A turbomolecular pump hangs by the flange at the top of its housing. Depths are from the flange's sealing face.

- Connection: ISO-K 160, clamped by four claws 22 mm wide, 90° apart.
- On the face lie an O-ring, 158 mm bore and 7 mm cord, and round it a loose support ring of 172 mm bore.
- A centring lip, 152.7 mm across, enters the flange by 3.9 mm.
- Housing: a 304L neck, 160.88 mm outside and 149 mm bore, ends at a depth of 8 mm. The joint must be permanent and leave no crevice open to the vacuum.
- Load when vented: at most 19 kg of pump.
- Pressure inside below 1e-8 mbar; bake at 80 °C.
- Yearly need: 400.

I turn the flange from 304L, the housing's own steel, because the two must be welded and both must outgas little.

On the inlet side a recess 153 mm across and 4.5 mm deep takes the centring lip, with 0.15 mm of play all round and 0.6 mm beneath it. The flat face outside the recess carries O-ring and support ring.

On the back a socket, 161 mm across and 4 mm deep, centres the housing's neck. Both parts have a 149 mm bore, so the seam can be welded from inside, where it closes the gap on the vacuum side. Between recess and socket a web of 3.5 mm remains.

The claws hook into a groove from 165 to 175 mm diameter, 2 mm deep. That leaves 2 mm of metal between groove and socket. The rim also has a shallow round groove. Electropolishing follows the welding.

The model, in build123d:

```python
"""Inlet flange."""

from build123d import *

EDGE = 0.5
ISO_D, ISO_T, ISO_RECESS_D, ISO_RECESS = 180, 12, 153, 4.5
CLAW_D, CLAW_W, CLAW_DEEP, RIM_GROOVE_R = 170, 5, 2, 1.5
NECK_D = 161
INLET_D = 149
WELD_SOCKET = 4


def section(*corners):
    """Half section of a round piece from corners (diameter, height); a third number is a chamfer."""
    with BuildSketch(Plane.XZ) as sketch:
        Polygon(*[(d / 2, z) for d, z, *_ in corners], align=None)
        for d, z, size in (corner for corner in corners if len(corner) == 3):
            chamfer(sketch.vertices().sort_by_distance((d / 2, z, 0))[0], size)
    return sketch.sketch


def band(outside, bore, low, high):
    """Half section of a plain ring."""
    return section((bore, low), (outside, low), (outside, high), (bore, high))


def iso_flange(bore, *back):
    """An ISO-K 160 flange lying on its sealing face; back: the corners inside the claw groove."""
    with BuildPart() as flange:
        revolve(section((bore, ISO_RECESS), (ISO_RECESS_D, ISO_RECESS), (ISO_RECESS_D, 0, EDGE), (ISO_D, 0, 2 * EDGE), (ISO_D, ISO_T, EDGE), *back))
        revolve(band(CLAW_D + CLAW_W, CLAW_D - CLAW_W, ISO_T - CLAW_DEEP, ISO_T), mode=Mode.SUBTRACT)
        with Locations((0, 0, ISO_T / 2)):  # takes the retaining ring of a bolted collar
            Torus(ISO_D / 2, RIM_GROOVE_R, mode=Mode.SUBTRACT)
    return flange.part


result = iso_flange(INLET_D, (NECK_D, ISO_T), (NECK_D, ISO_T - WELD_SOCKET), (INLET_D, ISO_T - WELD_SOCKET))
```
